This piece closes the top and front of a battery box on an outdoor machine that is hosed down each day.

- Datum: the box's rear outer face and the top of its floor.
- The two side walls are 187 mm apart over their outsides, and both lean 14° to the same side.
- Outer profile: level top 219 mm up, to 162 mm forward of the rear; then falling at 51° to 76 mm up, 278 mm forward; then straight down to the floor.
- A battery 87 wide, 150 deep and 110 mm high must come out forward through the slope, kept level.
- A flat door, 163 mm wide and 160 mm along the slope, starts 3 mm below the upper edge. Its hinge axis is 166 mm down the slope, and the fixed leaf needs 15 mm below that.
- The latch's tip hooks behind this piece, reaching up to 4 mm from the upper edge.
- Walls are 2 mm steel. 60 boxes a year.

Top, slope and front can be one strip with two bends, which leaves no seam across the faces that get the water. I cut it by laser from 2 mm DC01, matching the walls it is welded to. The front's side edges follow their 14° lean.

The battery decides the opening. It is 149 mm long down the slope, and at 51° that leaves a level passage of about 114 mm for a battery 110 mm high. The width is 149 mm as well, with slanted sides, so the 87 mm battery passes easily.

The rims do the rest. About 8 mm of flat stays above the opening, and the latch's tip hooks 6 mm of it. Below, about 24 mm stays, enough for the 15 mm hinge leaf. At the sides the door laps the rim by 7 mm. The opening's corners have 8 mm radii.

The model, in CadQuery:

```python
"""Battery hood. Top, slope and front in one; the slope's inner face lies at z = 0, the brow at y = 0."""

import math
import cadquery as cq

SKIN = 2
TRAY_Z = 326
TRAY_T = 6
TRAY_LEFT = -112
FLARE = 14
BOX_W, BOX_FOOT, BOX_TOP, BOX_BACK, BOX_BROW, SLOPE, SLOPE_L = 187, 329, 548, -262, -422, 51, 184


def sin(degrees):
    return math.sin(math.radians(degrees))


def tan(degrees):
    return math.tan(math.radians(degrees))


def flange(a, b, thick, radius, angle, points):
    """A flange folded down from the edge a-b of a sheet that lies to the edge's left, with its inner face at z = 0.
    Its outline is given as (along the edge, out from the bend)."""
    a, b = cq.Vector(*a), cq.Vector(*b)
    along = (b - a).normalized()
    hinge = a - cq.Vector(0, 0, radius)
    bend = (
        cq.Workplane(cq.Plane(a, along, along.cross(cq.Vector(0, 0, 1))))
        .rect((b - a).Length, thick, centered=False)
        .revolve(angle, (0, -radius), (1, -radius))
    )
    sheet = (
        cq.Workplane(cq.Plane(a, along, (0, 0, -1)))
        .polyline(points)
        .close()
        .extrude(-thick)
        .rotate(hinge, hinge + along, angle)
    )
    return bend.union(sheet)


def flare_x(z):
    """x of the box's right outer side at a height above the ground; the top of the box's floor lies at BOX_FOOT."""
    return TRAY_LEFT - (z - TRAY_Z + TRAY_T) * tan(FLARE)


def slope_band(first, last, inset):
    """Corners of a band of the slope, from first to last down it, inset from the box's sides."""
    right = lambda s: flare_x(BOX_TOP - s * sin(SLOPE)) - 0.6
    return [(right(last) - BOX_W + inset, -last), (right(last) - inset, -last), (right(first) - inset, -first), (right(first) - BOX_W + inset, -first)]


first, last = 2 * SKIN * tan(SLOPE / 2), SLOPE_L - 2 * SKIN * tan(45 - SLOPE / 2)
a, b, c, d = slope_band(first, last, 0)
top, front = BOX_BACK + SKIN - BOX_BROW - first, BOX_TOP - SLOPE_L * sin(SLOPE) - (SLOPE_L - last) - BOX_FOOT

opening = cq.Workplane("XY").polyline(slope_band(10, 159, 19)).close().extrude(SKIN).edges("|Z").fillet(8)

hood = (
    cq.Workplane("XY")
    .polyline([a, b, c, d])
    .close()
    .extrude(SKIN)
    .union(flange(c, d, SKIN, SKIN, SLOPE, [(0, 0), (BOX_W, 0), (BOX_W, top), (0, top)]))
    .union(flange(a, b, SKIN, SKIN, 90 - SLOPE, [(0, 0), (BOX_W, 0), (BOX_W + front * tan(FLARE), front), (front * tan(FLARE), front)]))
    .cut(opening)
)

result = hood
```
